Please design the shaft of a small brushless motor: 0.056 N m at 60,000 rpm, 0.2 N m for short peaks. Zero is the rear face of the front bearing, and positive is rearward.

Both bearings are 5 x 13 x 4 mm, of class P4 with bores of 4.996 to 5.000 mm, and need a shoulder of at least 6.6 mm diameter. The front one lies from -4 to 0, the rear one from 52.5 to 56.5 mm. The magnet is a glued sleeve, 12 mm outside, 7 mm bore, from 6.5 to 42.5 mm. A brass balancing ring with the same bore, chamfered 0.3 mm at both ends, and 4 mm long, sits against each end of it. In front, a plastic coupling begins at -12.5 mm, with a slot 2.5 mm wide and 5 mm deep across its face; it needs 0.3 mm of end play. Cooling air flows past. Bearings get replaced in service, so their seats must survive that. We build 500 a year.

Seats that outlast several bearings call for a hard shaft, so it is stainless 420, turned, hardened and then ground. Journals, shoulders and magnet seat are ground in one holding, because any run-out between them becomes imbalance at 60,000 rpm. That takes a centre in each end: with plain ends the shaft would have to be gripped on one of these seats, and ground in two holdings. Each centre is 60° and Ø1.3 mm at its mouth, which leaves 0.56 mm of the tang on either side. Its pilot hole, Ø0.63 mm and 1.6 mm deep from the end, keeps the grinder's point off the bottom.

The journals are Ø5.002 ±0.002 for a light press fit. Unmatched bores would give anything from 0 to 0.008 mm of interference, so each bearing, replacements too, is matched to its journal for 0.002 to 0.004 mm. Undercuts of Ø4.7, 0.7 mm wide, let the wheel finish at the shoulders. The front shoulder is Ø7. Behind it a Ø9 collar ends at 2.5 mm and locates the first balancing ring, and with it the magnet. The ring's chamfer clears a wheel corner of up to 0.3 mm radius there, so that corner has no undercut.

From there the core is Ø6.98 all the way to the rear bearing. Rings and magnet slide on from the rear with 0.02 mm of play for glue, and the core's end is itself the rear shoulder.

The front end is milled to a tang 2.42 mm thick and 4.5 mm long. It gives 0.08 mm of play in the coupling's slot and 0.3 mm at its face. At 0.2 N m the tang's shear stress is about 28 MPa.

The part in CadQuery (millimetres):

```python
"""Rotor shaft. z = 0 is the shoulder of the front bearing."""

import cadquery as cq

EDGE = 0.3
BEARING_FIT = 0.002
UNDERCUT, UNDERCUT_W = 0.3, 0.7  # clears the grinding wheel's corner at a journal's shoulder
BODY_D = 30  # here only the side of the squares that cut the tang's flats
MOTOR_BEARING = (5, 13, 4)
NOSE_TOP_Z = 18.5
STATOR_Z = 25
SHIELD_Z = 71
COUPLING_Z = -8
COUPLING_L = 14
TANG_T = 2.5
TANG_L = 4.5
TANG_PLAY = 0.08
COUPLING_FLOAT = 0.3  # end play at each shaft
ROTOR_SHOULDER_D, ROTOR_SHOULDER_L, ROTOR_COLLAR_D = 7, 1, 9  # a 695 asks for a shoulder of 6.6
MAGNET_BORE = 7
MAGNET_PLAY = 0.02
BALANCE_L = 4
CENTRE_D, CENTRE_ANGLE, CENTRE_PILOT_D, CENTRE_DEPTH = 1.3, 60, 0.63, 1.6  # all seats are ground between these centres


def half_section(*corners):
    """Half the section of a round piece. A corner is (diameter, z), with a third size if it is chamfered."""
    sketch = cq.Sketch().polygon([(d / 2, z) for d, z, *_ in corners + corners[:1]])
    for d, z, *size in corners:
        if size:
            sketch = sketch.reset().vertices(cq.selectors.NearestToPointSelector((d / 2, z, 0))).chamfer(size[0])
    return sketch.reset()


def beside_flats(across, z):
    """What lies outside two flats that face along X."""
    return cq.Workplane("XY", origin=(0, 0, z)).rarray(across + BODY_D, 1, 2, 1).rect(BODY_D, BODY_D)


tip, collar, rear = (z - NOSE_TOP_Z for z in (COUPLING_Z + COUPLING_L + COUPLING_FLOAT - TANG_L, STATOR_Z - BALANCE_L, SHIELD_Z))
journal, relieved = MOTOR_BEARING[0] + BEARING_FIT, MOTOR_BEARING[0] - UNDERCUT
core, top = MAGNET_BORE - MAGNET_PLAY, rear + MOTOR_BEARING[2]
shaft = (
    cq.Workplane("XZ")
    .placeSketch(half_section(
        (0, tip), (journal, tip, EDGE), (journal, -UNDERCUT_W), (relieved, -UNDERCUT_W), (relieved, 0), (ROTOR_SHOULDER_D, 0),
        (ROTOR_SHOULDER_D, ROTOR_SHOULDER_L), (ROTOR_COLLAR_D, ROTOR_SHOULDER_L, EDGE), (ROTOR_COLLAR_D, collar), (core, collar),
        (core, rear), (relieved, rear), (relieved, rear + UNDERCUT_W), (journal, rear + UNDERCUT_W), (journal, top, 0.2),
        (0, top)))
    .revolve(360, (0, 0, 0), (0, 1, 0))
    .cut(beside_flats(TANG_T - TANG_PLAY, tip).extrude(TANG_L))
)
for end in (">Z", "<Z"):
    shaft = shaft.faces(end).workplane(origin=(0, 0, 0)).cskHole(CENTRE_PILOT_D, CENTRE_D, CENTRE_ANGLE, CENTRE_DEPTH)

result = shaft
```
